A hand lever locks a drone's folding arm. Datum: its pivot, with x along the closed lever and z away from the arm.

It turns on a 5 mm pin in a lug 16 mm wide, of 6.5 mm radius. A second 5 mm pin at x = 70 carries a link eye, 7 mm wide and of 5 mm radius. From the eye a 4 mm rod runs back to a fork, also 16 mm wide, whose round head of 6.5 mm radius is centred at (14.9, 2.0) when shut. The closed lever must rest on that head. Both pins are held by countersunk M3 screws and will be cut to your width.

The link pulls the two pins apart with 1.2 kN when shut and 1.9 kN while closing. The operator presses the end with about 50 N, and needs finger room to lift it; the arm's surface lies some 9 mm below the line of the pins there. 800 a year.

Lug, fork and rod all have to disappear under the closed lever, so it is a channel, open below. The channel is 16.4 mm wide, and its roof at z = 8.5 lands on the fork's head. A narrower slot of 7.4 mm guides the eye.

The pull runs along the line of the pins, but the metal lies above it. Between the pins the section is about 73 mm², with its centre 8.5 mm off that line. At 1.9 kN, bending and pull add up to some 310 MPa at the lower edge. 6061 would yield there, so the lever is milled from 7075.

Cheeks reach down round both pins. The head is 28 mm wide, for 5.8 mm cheeks beside the lug; the rest is 21 mm. The lever runs to x = 97, which gives the hand more leverage than the link pin has. Its underside at z = 3.5 leaves about 12 mm for fingers, and the top edges are chamfered 1.5 mm.

The model, in build123d:

```python
"""Lever. Origin on its pivot."""

from math import acos, atan2, cos, degrees, hypot, radians, sin
from build123d import *

M3 = 3
M4 = 4
SUNK_HEAD = {M3: 6.72, M4: 8.96}  # ISO 10642
LEAD_IN = 0.5
LUG_ROOT = 3.5
PIVOT, BARREL, LEVER_ARM, LEVER_DIP = (-12, 35), (3, 36.5), 70, 2  # shut, the lever lies 7.7 degrees past dead centre, and the link's line 2.6 from its pivot
LATCH_PIN = 5
FORK_R = 6.5
LATCH_W = 16
LEVER_BACK, LEVER_TIP, LEVER_HEAD, LEVER_NECK, LEVER_HEAD_W, LEVER_W = -9, 97, 15, 22, 28, 21
LEVER_TOP, LEVER_UNDER, LEVER_CHEEK_R, LEVER_CHAMFER, LEVER_BLEND = 11, 3.5, 6, 1.5, 4
LEVER_HEEL_R, LEVER_TIP_R, LEVER_CHEEK, SIDE_PLAY = 5, 2.5, 20, 0.2
EYE_W = 7
EYE_ROOM = 7
PAST_CENTRE = LEVER_DIP + degrees(atan2(BARREL[1] - PIVOT[1], BARREL[0] - PIVOT[0]))
LEVER_ROOF = hypot(BARREL[0] - PIVOT[0], BARREL[1] - PIVOT[1]) * sin(radians(PAST_CENTRE)) + FORK_R  # the shut lever rests on the fork
SIDES = (-1, 1)
HIGH = (Align.CENTER, Align.CENTER, Align.MAX)


def facing(point, way):
    """The place at a point whose z points that way: out of a hole, or toward a screw's head."""
    return Plane(origin=point, z_dir=way).location


def drilled(places, d, depth):
    with Locations(*places):
        Cylinder(d / 2, depth, align=HIGH, mode=Mode.SUBTRACT)


def countersunk(places, d):
    with Locations(*places):
        Cone(0, d / 2, d / 2, align=HIGH, mode=Mode.SUBTRACT)


def corners(sketch, *points):
    return [v for v in sketch.vertices() if any(hypot(v.X - x, v.Y - y) < 0.01 for x, y in points)]


def lobe(centre, r, left, right):
    """A round head on two straight flanks, which rise from the points left and right (hanging: right and left)."""
    def touch(p, way):
        angle = atan2(p[1] - centre[1], p[0] - centre[0]) + way * acos(r / hypot(p[0] - centre[0], p[1] - centre[1]))
        return centre[0] + r * cos(angle), centre[1] + r * sin(angle)

    a, b = touch(left, -1), touch(right, 1)
    with BuildSketch() as outline:
        with BuildLine():
            Polyline(a, left, right, b)
            TangentArc(b, a, tangent=(b[0] - right[0], b[1] - right[1]))
        make_face()
    return outline.sketch


def pin_bore(at, d, width, screw=None):
    """A reamed bore across a piece, countersunk on both sides for the pin's screws, or with a lead-in."""
    mouths = [facing((at[0], s * width / 2, at[1]), (0, s, 0)) for s in SIDES]
    drilled(mouths[:1], d, width)
    countersunk(mouths, SUNK_HEAD[screw] if screw else d + LEAD_IN)


def lever_plan():
    with BuildSketch() as outline:
        half = [(LEVER_BACK, LEVER_HEAD_W / 2), (LEVER_HEAD, LEVER_HEAD_W / 2), (LEVER_NECK, LEVER_W / 2), (LEVER_TIP, LEVER_W / 2)]
        Polygon(*[(x, -y) for x, y in half], *half[::-1], align=None)
        for (x, y), r in zip(half, (LEVER_HEEL_R, LEVER_BLEND, 2 * LEVER_BLEND, LEVER_TIP_R)):
            fillet(corners(outline, (x, y), (x, -y)), r)
    return outline.sketch


def lever_side():
    with BuildSketch() as outline:
        with Locations((LEVER_BACK, LEVER_UNDER)):
            Rectangle(LEVER_TIP - LEVER_BACK, LEVER_TOP - LEVER_UNDER, align=Align.MIN)
        feet = [(x, LEVER_UNDER) for x in (LEVER_CHEEK, LEVER_ARM + 2 * LEVER_CHEEK_R, LEVER_ARM - 2 * LEVER_CHEEK_R)]
        add(lobe((0, 0), LEVER_CHEEK_R, feet[0], (LEVER_BACK, LEVER_UNDER)))
        add(lobe((LEVER_ARM, 0), LEVER_CHEEK_R, *feet[1:]))
        fillet(corners(outline, *feet), 2 * LEVER_BLEND)
    return outline.sketch


def lever_channel():
    """Under the lever: room for post, fork and rod, and a narrower slot for the eye."""
    with BuildSketch() as outline:
        with Locations((LEVER_ARM - EYE_ROOM, 0)):
            RectangleRounded(LEVER_TIP, LATCH_W + 2 * SIDE_PLAY, LUG_ROOT, align=(Align.MAX, Align.CENTER))
        with Locations((LEVER_ARM, 0)):
            SlotOverall(4 * EYE_ROOM, EYE_W + 2 * SIDE_PLAY)
    return outline.sketch


with BuildPart() as part:
    extrude(Plane.XY.offset(LEVER_TOP) * lever_plan(), amount=LEVER_TOP + 2 * LEVER_CHEEK_R, dir=(0, 0, -1))
    chamfer(part.faces().sort_by(Axis.Z)[-1].edges(), LEVER_CHAMFER)
    extrude(Plane.XZ * lever_side(), amount=LEVER_HEAD_W, both=True, mode=Mode.INTERSECT)
    extrude(Plane.XY.offset(LEVER_ROOF) * lever_channel(), amount=2 * LEVER_TOP, dir=(0, 0, -1), mode=Mode.SUBTRACT)
    pin_bore((0, 0), LATCH_PIN, LEVER_HEAD_W, M3)
    pin_bore((LEVER_ARM, 0), LATCH_PIN, LEVER_W, M3)

result = part.part
```
